- Feeds two 20 A breakers, left and right of a panelboard's centreline, from a phase bar that stands to one side. Seven serve the left bar and seven the right: 168,000 a year.
- Datum: centreline and the bars' front face.
- Bar: centred 52.4 mm out, 31.75 wide, tapped M4; the screw's washer is 9 mm across.
- Bolt-on breakers: M4 screws 14.2 mm either side, on a face 11.5 in front.
- Plug-on breakers: tabs 6.35 mm wide, face 15 in front, from about 25 to 30 mm out on both sides.
- A plastic barrier covers the middle bar, another phase, to 40 mm out. Its ribs offer support 9 mm in front under the bolted faces and 12.5 under the tabs. Its walls leave at least 7.6 mm either side of the row's centre.
- Rows repeat every 19.05 mm; neighbours are other phases, normally 19 mm apart in air.

The current must cross over the middle bar, so the connector is a bridge with one foot. It is stamped from 2.5 mm copper and tinned. Turned end for end it serves the opposite bar.

- **Foot and riser:** the riser stands 2.75 mm outside the barrier. The foot extends away from it, which leaves the screw open to the front and its 9 mm washer 0.65 mm clear of the bend.
- **Pad:** 12.7 mm wide, resting on the barrier's ribs, with 3.6 turns of M4 for each breaker.
- **Tabs:** one is the free end; the other is the neck toward the riser. The neck carries both poles: 40 / (6.35 × 2.5) = 2.5 A/mm².
- **Holes:** their edges lie 2.9 mm from bends, so they are drilled and tapped after forming.

Two such connectors in adjoining rows are 19.05 − 12.7 = 6.35 mm apart. That relies on the barrier's walls and must be proved by test.

The part in OpenSCAD (millimetres):

```openscad
// Outer connector.

$fn = 96;

SIDES = [-1, 1];
M4 = 4;
M4_CLEAR = 4.5;
BLANK_CORNER = 0.7;
BUS_PITCH = 52.4;
CONNECTOR_THICK = 2.5;
CONNECTOR_RADIUS = 2;
CONNECTOR_FOOT = 8.4;
CONNECTOR_WIDTH = 12.7;
STAB_WIDTH = 6.35;
PAD_HALF = 17.3;
PAD_HEIGHT = 11.5;
STAB_HALF = 30.5;
STAB_HEIGHT = 15;
LINE_SCREW_X = 14.2;
STAB_KNEE_X = PAD_HALF + 3;
STAB_RAMP = 4;

function reversed(list) = [for (k = [len(list) - 1 : -1 : 0]) list[k]];
function mirrored(path) = concat(path, [for (p = reversed(path)) [-p.x, p.y]]);

function heading(a, b) = atan2(b.y - a.y, b.x - a.x);
function left(angle) = [-sin(angle), cos(angle)];

// Points of one bend, shifted to the left of the middle line by shift.
function bend(before, corner, after, r, shift) =
    let (
        start = heading(before, corner),
        change = heading(corner, after) - start,
        turn = atan2(sin(change), cos(change)),
        setback = r * tan(abs(turn) / 2),
        way = [cos(start), sin(start)],
        centre = corner - way * setback + left(start) * sign(turn) * r,
        steps = ceil($fn * abs(turn) / 360)
    )
    [for (i = [0 : steps]) centre + left(start + turn * i / steps) * (shift - sign(turn) * r)];

function strip_side(path, r, shift) =
    let (last = len(path) - 1)
    concat(
        [path[0] + left(heading(path[0], path[1])) * shift],
        [for (k = [1 : last - 1]) each bend(path[k - 1], path[k], path[k + 1], r, shift)],
        [path[last] + left(heading(path[last - 1], path[last])) * shift]
    );

// Section of a folded sheet: path is its middle line, radius the inside of every bend.
module strip(path, thick, radius) {
    r = radius + thick / 2;
    polygon(concat(
        strip_side(path, r, thick / 2),
        reversed(strip_side(path, r, -thick / 2))
    ));
}

module rounded(radius) {
    offset(r = radius) offset(delta = -radius) children();
}

module pierce(reach = 200) {
    linear_extrude(2 * reach, center = true) children();
}

PAD_MID = PAD_HEIGHT - CONNECTOR_THICK / 2;
STAB_MID = STAB_HEIGHT - CONNECTOR_THICK / 2;
STAB_PATH = [
    [STAB_HALF, STAB_MID],
    [STAB_KNEE_X + STAB_RAMP, STAB_MID],
    [STAB_KNEE_X, PAD_MID]
];
STABS = mirrored(STAB_PATH);
OUTER_CONNECTOR_PATH = [
    [BUS_PITCH + CONNECTOR_FOOT, CONNECTOR_THICK / 2],
    [BUS_PITCH - CONNECTOR_FOOT, CONNECTOR_THICK / 2],
    [BUS_PITCH - CONNECTOR_FOOT, STAB_MID],
    for (k = [1 : len(STABS) - 1]) STABS[k]
];

// Pad tapped M4 for two bolt-on breakers, between two 1/4 in stabs for plug-on ones.
module connector(path, width) {
    difference() {
        rotate([90, 0, 0])
            linear_extrude(width, center = true)
                strip(path, CONNECTOR_THICK, CONNECTOR_RADIUS);
        for (side = SIDES, edge = SIDES)
            pierce()
                scale([side, edge])
                    translate([PAD_HALF, STAB_WIDTH / 2])
                        rounded(BLANK_CORNER)
                            square([STAB_HALF + 1 - PAD_HALF, width - STAB_WIDTH / 2]);
        for (side = SIDES)
            pierce() translate([side * LINE_SCREW_X, 0]) circle(d = M4);
    }
}

difference() {
    connector(OUTER_CONNECTOR_PATH, CONNECTOR_WIDTH);
    pierce() translate([BUS_PITCH, 0]) circle(d = M4_CLEAR);
}
```
